A small robot's power board and battery sit on a bare aluminium plate. This part keeps them from shorting to it. Coordinates are in mm on the plate's top face: x to the left, y rearward.

- The board's underside is 4 mm up, with clipped leads below it. Its outline runs (-38, -41), (30, -41), (30, -62), (52, -62), (52, -35), (38, -35), (38, -9), (-38, -9).
- It stands on 6 mm round spacers at (±32.5, -30), (47.5, -57.5) and (0, -13), which must sit on bare plate.
- The battery holder, 52.5 wide and 37 long, is centred on (0, -61), lies on this part and slides in from the front.
- Strap slots 2.5 wide and 13 long at (±26.75, -61) stay open.
- Cable windows start at y = -8.
- A screw of the left motor's bracket has its head, 5.6 mm across, on the plate at (41, -20). It must also sit on bare plate.
- At most 12 V; dry and dusty.
- Five a year.

At 12 V any plastic film insulates, so handling decides the thickness. I take 0.5 mm PET, stiff enough to lie flat and to let the holder slide over it. It is stuck to the plate. Laser cutting suits five a year, since the outline needs no tool.

The outline follows the board except along the left edge, then runs forward as a tongue under the battery to y = -79.5. The tongue is 48.5 mm wide. That leaves 1.25 mm to each strap slot, and the holder overhangs it by 2 mm a side. The corners have a 1 mm radius.

Holes of 7 mm clear the 6 mm spacers by 0.5 mm all round. At (0, -13) such a hole would leave only a 0.5 mm strip to the rear edge, so I open it into a slot. The hole in the wing keeps 1 mm to two edges, which is enough for a sheet that is glued down.

A left edge at x = 38, like the board's, would pass the screw head at (41, -20) by only 0.2 mm, while the holes let the sheet lie 0.5 mm off its place. The head could then land on the film instead of the plate. So I set that edge in to x = 37.5 between y = -35 and y = -9. That leaves 0.7 mm, and still 0.2 mm with the sheet 0.5 mm off. The board overhangs the film there by 0.5 mm, a strip too narrow for a soldered lead.

CAD program (CadQuery, mm):

```python
"""Insulating sheet. Lies under the driver board and the battery, between the strap's slots."""

import cadquery as cq

SHEET_T, SHEET_HOLE = 0.5, 7  # insulating sheet
SHEET_LEFT = 37.5  # behind the wing: clears the head of the motor bracket's screw
BOARD_R = 1
DRIVER_FRONT, DRIVER_REAR = -41, -9
WING_IN, WING_OUT, WING_FRONT, WING_REAR = 30, 52, -62, -35
WING_SCREW, DRIVER_SCREW = (47.5, -57.5), (0, -13)
CONTROL_W = 76
BOARD_POST_X = 32.5
REAR_POST_Y = -30
HOLDER_W = 52.5
HOLDER_L = 37
HOLDER_Y = -61
STRAP_T = 1
STRAP_SLOT = (13, 2.5)
STRAP_X = (HOLDER_W + STRAP_T) / 2
SIDES = (1, -1)  # left, right


def pair(x, y):
    return [(side * x, y) for side in SIDES]


REAR_BOARD_POSTS = pair(BOARD_POST_X, REAR_POST_Y)
DRIVER_OUTLINE = [(-CONTROL_W / 2, DRIVER_FRONT), (WING_IN, DRIVER_FRONT), (WING_IN, WING_FRONT), (WING_OUT, WING_FRONT),
                  (WING_OUT, WING_REAR), (CONTROL_W / 2, WING_REAR), (CONTROL_W / 2, DRIVER_REAR), (-CONTROL_W / 2, DRIVER_REAR)]

half, front = STRAP_X - STRAP_SLOT[1], HOLDER_Y - HOLDER_L / 2
outline = [DRIVER_OUTLINE[0], (-half, DRIVER_FRONT), (-half, front), (half, front), (half, DRIVER_FRONT), *DRIVER_OUTLINE[1:5],
           (SHEET_LEFT, WING_REAR), (SHEET_LEFT, DRIVER_REAR), DRIVER_OUTLINE[-1]]

result = (
    cq.Workplane("XY")
    .polyline(outline).close()
    .extrude(SHEET_T)
    .edges("|Z").fillet(BOARD_R)
    .faces(">Z").workplane(origin=(0, 0, 0))
    .pushPoints([*REAR_BOARD_POSTS, WING_SCREW])
    .hole(SHEET_HOLE)
    .pushPoints([(DRIVER_SCREW[0], DRIVER_REAR)])
    .slot2D(2 * (DRIVER_REAR - DRIVER_SCREW[1]) + SHEET_HOLE, SHEET_HOLE, 90)
    .cutThruAll()
)
```
